- Job: the pelvis of a 2.7 kg walking robot. It joins chest, shoulders and hips, and houses the battery tray.
- Datum: a left-to-right line through the middle of the top seats.
- On top: a chest bracket at 0 and shoulder brackets at 35 mm to each side. Each has four M3 screws on a 14 mm circle and an 8 mm centre hole.
- Below: hip cradles with the same pattern, at 35 mm to each side, directly under the line. Their seating face is 28 mm below the top one.
- Between them: a tray 92 mm long and 23.8 mm high, slid in from behind. It reaches 27 mm ahead of the line, and its back wall 12 mm behind it; a plug holder on that wall reaches 24 mm behind. Its bosses hold the nuts of the hip and shoulder screws. Between the bosses it is 18.8 mm high, which clears the heads of the chest's screws under the upper flange. The battery enters it from the right end.
- Load: 24 N on one hip, and 2.0 N m about the fore-and-aft axis when a hip servo stalls.
- Indoors, dry. 300 a year.

Two seating faces 28 mm apart with a tray between them suggest a channel, open behind and at both ends. I laser-cut it from 2 mm 5052-H32, which leaves 24 mm inside for the 23.8 mm tray.

The web stands 32 mm ahead of the seat line, so its inner face clears the tray by 3 mm. The flanges are 44 mm deep and end level with the tray's back. The length of 91 mm leaves 1.9 mm of metal beyond the outermost screw holes.

The first flange is bent on the brake. The second is folded over a mandrel, because a deep channel this narrow leaves little room for a punch.

The lower flange has a 40 x 24 mm window between the hips, which saves 5 g. Beside it a strip 25.5 mm wide remains, or 22.3 mm at the front screw hole. A stalled hip twists it there with 3 x 2000 / (22.3 x 2²) = 67 MPa of shear, which this alloy bears. The web repeats the hole pattern three times.

CAD program (build123d, mm):

```python
"""Waist. Web on z = 0, its length along y; chest and hips bolt to the flanges.
Up is +x and the back is +z; the line through the top seats lies at x = 14, z = 32."""

from build123d import *

T, BEND_R = 2, 2
PILOT, PATTERN_R, M3_HOLE = 8, 7, 3.2
SHORT = 32
WAIST_L, WAIST_H, WAIST_D, WAIST_PITCH = 91, 28, 44, 35
WAIST_WINDOW, WAIST_WINDOW_Z = (40, 24), 25  # between the hips


def pattern(centre=PILOT, turn=0):
    """The seats' hole pattern: a centre hole and four M3 holes on a 14 mm circle."""
    with BuildSketch() as holes:
        Circle(centre / 2)
        with PolarLocations(PATTERN_R, 4, start_angle=turn):
            Circle(M3_HOLE / 2)
    return holes.sketch


def bent_section(plane, width, height, legs=2, t=T):
    """Section of a channel, or with one leg of an angle: its outside lies on v = 0 and its first leg on u = 0."""
    r = t * BEND_R / T
    with BuildSketch(plane) as section:
        Rectangle(width, height, align=Align.MIN)
        with Locations((t, t)):
            Rectangle(width - legs * t, height, align=Align.MIN, mode=Mode.SUBTRACT)
        fillet([v for v in section.vertices() if abs(v.Y - t) < 1e-6 and v.X < width - t / 2], r)
        fillet([v for v in section.vertices() if abs(v.Y) < 1e-6 and (legs == 2 or v.X < t)], r + t)
    return section.sketch


with BuildPart() as waist:
    extrude(bent_section(Plane.XZ.shift_origin((-WAIST_H / 2, 0, 0)), WAIST_H, WAIST_D), amount=WAIST_L / 2, both=True)
    fillet(waist.edges().filter_by(Axis.X).group_by(Axis.Z)[-1], 4)
    with BuildSketch():
        with GridLocations(0, WAIST_PITCH, 1, 3):
            add(pattern())
    extrude(amount=T, mode=Mode.SUBTRACT)
    with BuildSketch(Plane.YZ):
        with Locations((0, SHORT)):
            with GridLocations(WAIST_PITCH, 0, 3, 1):
                add(pattern())
    extrude(amount=WAIST_H, mode=Mode.SUBTRACT)
    with BuildSketch(Plane.YZ):  # the lower flange
        with Locations((-WAIST_PITCH, SHORT), (WAIST_PITCH, SHORT)):
            add(pattern())
        with Locations((0, WAIST_WINDOW_Z)):
            RectangleRounded(*WAIST_WINDOW, 4)
    extrude(amount=-WAIST_H, mode=Mode.SUBTRACT)

result = waist.part
```
